This rod doses 0.2 to 10 µL in an air-displacement pipette by moving through a fixed seal. Positions are from the seal's centre, toward the tip, with the drive at home.
- Drive: draws by lifting the rod, 13.5 mm at most, and can lower it 7 mm below home.
- Hub: a PEEK piece with a 0.95 mm bore, 8 mm deep, whose floor lies 71.8 mm above the seal. It must hold the rod for good.
- Seal: greased O-ring, 1 mm bore and 1 mm section, in a 2.75 mm gland. The rod enters it from above and must never leave it in use.
- Cylinder: narrows to 1.2 mm at its end, 24 mm below the seal; the rod must not touch that end.
- Load: allow 5 N of seal friction.
- Meets sample vapour, and steam at 121 °C for 20 minutes.
- 5,000 a year.

Ten microlitres within 13.5 mm of stroke sets the diameter. At 1.0 mm the area is 0.785 mm² and the stroke 12.73 mm; a 0.95 mm rod would need 14.1 mm. A thicker rod would magnify errors of position: at 1.0 mm, 0.01 mm is 0.008 µL, or 4% of the smallest dose.

The rod is 316 stainless steel, for vapour and steam. It is cut from wire and ground centreless, which gives the seal a round, smooth surface over the whole length.

It is 88 mm long. Fully raised, its end is still 2.7 mm past the seal's centre; fully lowered, it stops 0.8 mm short of the cylinder's end.

The lower end tapers to 0.6 mm across over 0.6 mm, so that it opens the O-ring without cutting it. The upper end has a small taper for pressing in, then two grooves, 1 mm wide and 0.1 mm deep. The hub's plastic settles into them and keeps its hold in steam.

CAD program (build123d, mm):

```python
"""Piston. z = 0 is its upper end, on the floor of the hub's bore, and z runs toward the tip.
With the drive at home, the seal's centre lies at z = 71.8."""

from build123d import *

PISTON_D = 1
PISTON_L = 88
PISTON_LEAD = 0.2
PISTON_GROOVES = (2, 5)


def turned(profile, start=0, mode=Mode.ADD):
    """Revolves (radius, station) points about z, with z = 0 at the station start."""
    with BuildSketch(Plane.XZ) as section:
        Polygon(*[(r, x - start) for r, x in profile], align=None)
    return revolve(section.sketch, Axis.Z, mode=mode)


def piston_profile():
    """The hub's plastic settles into two grooves, and so keeps its hold in steam."""
    r = PISTON_D / 2
    grooves = [point for z in PISTON_GROOVES for point in ((r, z), (r - 0.1, z), (r - 0.1, z + 1), (r, z + 1))]
    return [(r - 0.1, 0), (r, 0.5), *grooves, (r, PISTON_L - 3 * PISTON_LEAD), (r - PISTON_LEAD, PISTON_L)]


with BuildPart() as part:
    turned([(0, 0), *piston_profile(), (0, PISTON_L)])

result = part.part
```
